- Black strip in the seam between the upper and lower covers of a robot's right leg, as seen from the front. It lines up the upper cover, carries a range sensor in the nose, and comes off downward with the lower cover.
- Datum: leg's middle plane (x), y rearward, floor (z).
- Seam line (y, z): (-320, 239), (-198, 235), (-166, 187), (-100, 184), (-20, 157), (130, 145), its corners rounded to 13. Each cover, 3 mm thick, ends 3.15 from it.
- Covers' outside: x = ±92 at z = 162, ±88 at 201; nose at y = -242 at z = 236.
- On the inner flank, hip and body interrupt the seam from y = -110 to 20.
- Sensor: plate 38 x 12 x 6, two 7.4 barrels 26 apart and 19 long, two 2.9 screws 8 apart. It looks 25 degrees down through a 40 x 19 opening at z = 236, under a separate 44 x 22 housing.
- 100 a year.

The strip follows a curved seam round a doubly curved cover, with sloping bores in its nose. PA12, laser sintered, allows all that in one piece, black as printed.

It is bonded on the lower cover's edge, 8 mm deep and 0.7 proud, so small steps between the covers do not show. Its visible shoulder ends 0.6 below the upper cover: an even seam that opens freely.

Behind the shoulder a tongue, 4 thick, rises about 8 mm inside the upper cover with 1 mm of play, as moulded walls vary. It runs round the nose from y = -116 on the inner flank to -45 on the outer, which is enough to guide the cover from three sides.

In the nose, a plug fills the lower cover's opening and a seat holds the sensor at 25 degrees. The bores are 8 mm, the screws' pilot holes 2.3. Each bore is closed for 9 mm and then leaves by a square notch in the tongue, which avoids a paper-thin roof over a slanting hole.

The model, in CadQuery:

```python
"""Seam strip right. Here x is measured from the robot's middle plane; the leg's middle plane is at x = 175."""

import math
import cadquery as cq

SIDES = (-1, 1)  # left and right, seen from the front
BOND = 0.15  # glue line
GAP = 0.6  # seam between two skins
WALL = 3  # formed skins
POD_X = 175
POD = tuple((z, POD_X - a, POD_X + a, *rest) for z, a, *rest in (
    (46, 41, -230, -12, 0.45, 0.22), (59, 85, -283, 52, 0.45, 0.24), (123, 96, -299, 74, 0.4, 0.21), (200, 89, -263, 36, 0.35, 0.19),
    (281, 78, -217, -2, 0.31, 0.14), (354, 60, -178, -45, 0.2, 0.07), (395, 28, -145, -68, 0.07, 0)))
ROUTED_R = 10  # inside corners of routed edges
SEAM = ((-320, 239), (-198, 235), (-166, 187), (-100, 184), (-20, 157), (130, 145))  # y, z
SEAM_W, SEAM_PROUD, SEAM_DEPTH = 6, 0.7, 8
TONGUE_H, TONGUE_PLAY, TONGUE_ENDS = 8, 1, (-116, -45)  # the seam strip's tongue lines up the upper pod; y of its inner and outer end
TONGUE_NOTCH, SENSOR_BORE_L = (9, 20), 9  # round each barrel of the range sensor
HIP_WINDOW = ((-94, 275), (-108, 225), (-110, 182), (-88, 151), (0, 141), (0, 275))  # y, z
HIP_WINDOW_X = 132
SENSOR_Z, SENSOR_MOUTH_Y, SENSOR_BACK_Y, SENSOR_EYES, SENSOR_EYE_D, SENSOR_SCREWS = 236, -242, -223, 26, 8, 8
RANGER = (38, 12, 3)
RANGER_DEPTH = 24
RANGER_DIP = 25
HOUSING = (44, 22, 9.5)
HOUSING_HOLE = (40, 19, 9)
PILOT_D = 2.3


def skin_point(rows, s, turn):
    """The point of a skin at station s (0 at the lower pole, 1 a section) and at an angle round it: a cubic B-spline over the sections."""
    def ring(k):
        size = 1 if 0 < k <= len(rows) else 0 if k in (0, len(rows) + 1) else -1
        z, x0, x1, y0, y1, flank, end = rows[min(max(k - 1, 0), len(rows) - 1)]
        c, n = math.cos(turn), math.sin(turn)
        return ((x0 + x1 + size * (x1 - x0) * c * (1 + flank * n * n)) / 2, (y0 + y1 + size * (y1 - y0) * n * (1 + end * c * c)) / 2, z)

    k, t = int(s), s % 1
    weights = ((1 - t) ** 3, 3 * t ** 3 - 6 * t * t + 4, -3 * t ** 3 + 3 * t * t + 3 * t + 1, t ** 3)
    return cq.Vector(*(sum(w * v for w, v in zip(weights, values)) / 6 for values in zip(*(ring(k + i) for i in (-1, 0, 1, 2)))))


def skin(rows, out=0.0):
    """The smooth solid of these sections, grown by out all round."""
    around, count, step, wires = 36, 3 * len(rows) + 3, 0.001, []
    for i in (0, 0.4, *range(1, count), count - 0.4, count):
        s, points = 0.12 + (len(rows) + 0.76) * i / count, []
        for j in range(around):
            turn = math.radians(95 + 360 * j / around)
            here = skin_point(rows, s, turn)
            normal = (skin_point(rows, s, turn + step) - here).cross(skin_point(rows, s + step, turn) - here).normalized()
            points.append(here + normal * out)
        if i in (0, count):
            level = sum(p.z for p in points) / around
            points = [cq.Vector(p.x, p.y, level) for p in points]
        edge = cq.Edge.makeSpline(points, periodic=True, parameters=list(range(around + 1)))
        wires.append(cq.Wire.assembleEdges([edge]))
    return cq.Workplane(obj=cq.Solid.makeLoft(wires))


def facing(y, z=0, x=0):
    """An upright workplane that looks forward; its x and y are the robot's x and z."""
    return cq.Workplane(cq.Plane((x, y, z), xDir=(1, 0, 0), normal=(0, -1, 0)))


def dipped(at, dip):
    """A workplane that looks forward and down by dip; its x is the robot's."""
    a = math.radians(dip)
    return cq.Workplane(cq.Plane(at, xDir=(1, 0, 0), normal=(0, -math.cos(a), -math.sin(a))))


def window(plane, size, start, end, grow=0.0):
    """A prism of width, height and corner radius, from start to end along the plane's normal."""
    outline = cq.Sketch().rect(size[0] + 2 * grow, size[1] + 2 * grow).vertices().fillet(size[2] + grow)
    return plane.workplane(offset=start).placeSketch(outline).extrude(end - start)


def block(x, y, z):
    """A box between the limits given for each axis."""
    return cq.Workplane().box(x[1] - x[0], y[1] - y[0], z[1] - z[0], centered=False).translate((x[0], y[0], z[0]))


def over_seam(lift):
    """All that lies over the pod's seam line, raised by lift."""
    corners = (*SEAM, (SEAM[-1][0], 450), (SEAM[0][0], 450))
    side = cq.Wire.makePolygon([cq.Vector(0, y, z) for y, z in corners], close=True)
    bends = [v for v in side.Vertices() if SEAM[0][0] + 0.01 < v.Y < SEAM[-1][0] - 0.01]
    side = side.fillet2D(ROUTED_R + SEAM_W / 2, bends)
    return cq.Workplane("YZ").newObject([side]).toPending().offset2D(-lift, "intersection").extrude(300)


def hip_window():
    """The opening in the pod's inner flank, by which its covers pass round the hip."""
    return cq.Workplane("YZ").polyline(HIP_WINDOW).close().extrude(HIP_WINDOW_X).edges("|X").fillet(ROUTED_R)


POD_SENSOR = facing(SENSOR_BACK_Y, SENSOR_Z, POD_X)
RANGERS = [dipped((s * POD_X, SENSOR_MOUTH_Y, SENSOR_Z), RANGER_DIP).workplane(offset=-RANGER_DEPTH) for s in SIDES]


def make_seam_strip_right():
    # fills the lower pod's opening behind the housing
    nose = window(POD_SENSOR, HOUSING_HOLE, 0, 60, -0.5).intersect(skin(POD))
    # carries the range sensor
    seat = window(RANGERS[1], RANGER, 0, 12, -0.5).intersect(skin(POD, -WALL - TONGUE_PLAY - GAP))
    # the housing lies here
    relief = window(POD_SENSOR, HOUSING, 0, 60, 0.2).cut(skin(POD, -GAP))

    tongue = skin(POD, -WALL - TONGUE_PLAY)
    for x, y in zip((POD_X, 300), TONGUE_ENDS):
        tongue = tongue.cut(block((0, x), (y, 200), (0, 450)))
    # each of the sensor's bores leaves it by a square face
    notches = RANGERS[1].workplane(offset=SENSOR_BORE_L).rarray(SENSOR_EYES, 1, 2, 1).rect(*TONGUE_NOTCH).extrude(60)
    tongue = tongue.cut(notches)

    # takes the upper pod's edge
    rebate = over_seam(SEAM_W / 2 + BOND - GAP).cut(tongue)

    eyes = RANGERS[1].rarray(SENSOR_EYES, 1, 2, 1).circle(SENSOR_EYE_D / 2).extrude(60)
    pilots = RANGERS[1].rarray(SENSOR_SCREWS, 1, 2, 1).circle(PILOT_D / 2).extrude(10)
    return (
        skin(POD, SEAM_PROUD)
        .intersect(over_seam(-SEAM_W / 2))
        .cut(over_seam(SEAM_W / 2 + TONGUE_H))
        .cut(skin(POD, -SEAM_DEPTH))
        .cut(hip_window())
        .cut(relief)
        .cut(block((0, HIP_WINDOW_X), (-20, 20), (100, 300)))  # ends short of the belly
        .union(nose)
        .union(seat)
        .cut(rebate)  # runs across the nose, where the sloping bores lie open under the housing
        .cut(eyes)
        .cut(pilots)
    )


result = make_seam_strip_right()
```
